In a two-stage planetary reducer, this part carries the first stage's three planets and drives the second stage's sun. It has no bearing: the planets must centre it. 150 a year.

Axial sizes in mm from the face toward the planets:
- three planet pins on a circle of 48, equally spaced, ends 6.5 in diameter and 12 long, held tight;
- the first sun points at this face. Its nose, 6 in diameter, reaches 6 deep, and its teeth, 20 across, begin 0.5 above the face. It may float 0.25 sideways and 0.5 endways;
- on the other side, the second sun's shoulder lies 20.5 away. Its shank is 12 × 12, with a 4 mm cross pin 4 from the shoulder;
- the ring gear's teeth leave a bore of 76;
- peak torque passed on is 12 N m, in grease.

Twelve newton metres on a 24 mm radius puts 167 N on each pin, so pin fit and space decide the shape. I turn it in one piece from tempered 42CrMo4: a disc of 64 mm, 12 mm thick, and a 20 mm hub.

The disc's thickness matches the pin ends. Their holes are reamed to 6.5 mm for a press fit, with 4.7 mm of metal outside them. The disc clears the ring gear by 6 mm all round, so only the planets locate it.

In the face, a pocket of 6.5 mm leaves the sun's nose free sideways; its floor, 6.5 mm down, is the end stop. A shallow relief of 22 mm keeps the sun's teeth off the face.

The hub's bore is 12 mm and 12.5 mm deep. A 4 mm cross hole lets the pin carry the torque at about 1,000 N per side.

CAD program (CadQuery, mm):

```python
"""First carrier. z = 0 is the hub's end, at the second sun's shoulder; the face toward the planets is at z = 20.5."""

import cadquery as cq

MODULE = 1
SUN_TEETH = 18
PLANET_TEETH = 30
PLANET_PCD = MODULE * (SUN_TEETH + PLANET_TEETH)
CROSS_PIN_AT = 4
PIN_HOLE = 6.5
THRUST_POCKET = 6.5  # clears a sun's hardened nose all round: its floor is an end stop, and the planets centre the first carrier and its sun
EDGE = 0.5  # chamfer on the free corners

top = 20.5

# r, z along the outside, then back down the inside
# it floats 0.25 each way across, and 0.5 along
half_section = [
    (10 - EDGE, 0),
    (10, EDGE),
    (10, 8.5),
    (32 - EDGE, 8.5),
    (32, 8.5 + EDGE),
    (32, top - EDGE),
    (32 - EDGE, top),
    (11 + EDGE, top),
    (11, top - EDGE),
    (11, 19.5),
    (THRUST_POCKET / 2 + EDGE, 19.5),
    (THRUST_POCKET / 2, 19.5 - EDGE),
    (THRUST_POCKET / 2, 14),
    (0, 14),
    (0, 12.5),
    (6, 12.5),
    (6, EDGE),
    (6 + EDGE, 0),
]

carrier = (
    cq.Workplane("XZ")
    .polyline(half_section)
    .close()
    .revolve(360, (0, 0), (0, 1))
    .faces(">Z")
    .workplane(origin=(0, 0, 0))
    .polarArray(PLANET_PCD / 2, 60, 360, 3)
    .hole(PIN_HOLE)
)

cross_pin_hole = cq.Workplane("YZ", origin=(0, 0, CROSS_PIN_AT)).circle(4 / 2).extrude(15, both=True)

result = carrier.cut(cross_pin_hole)
```
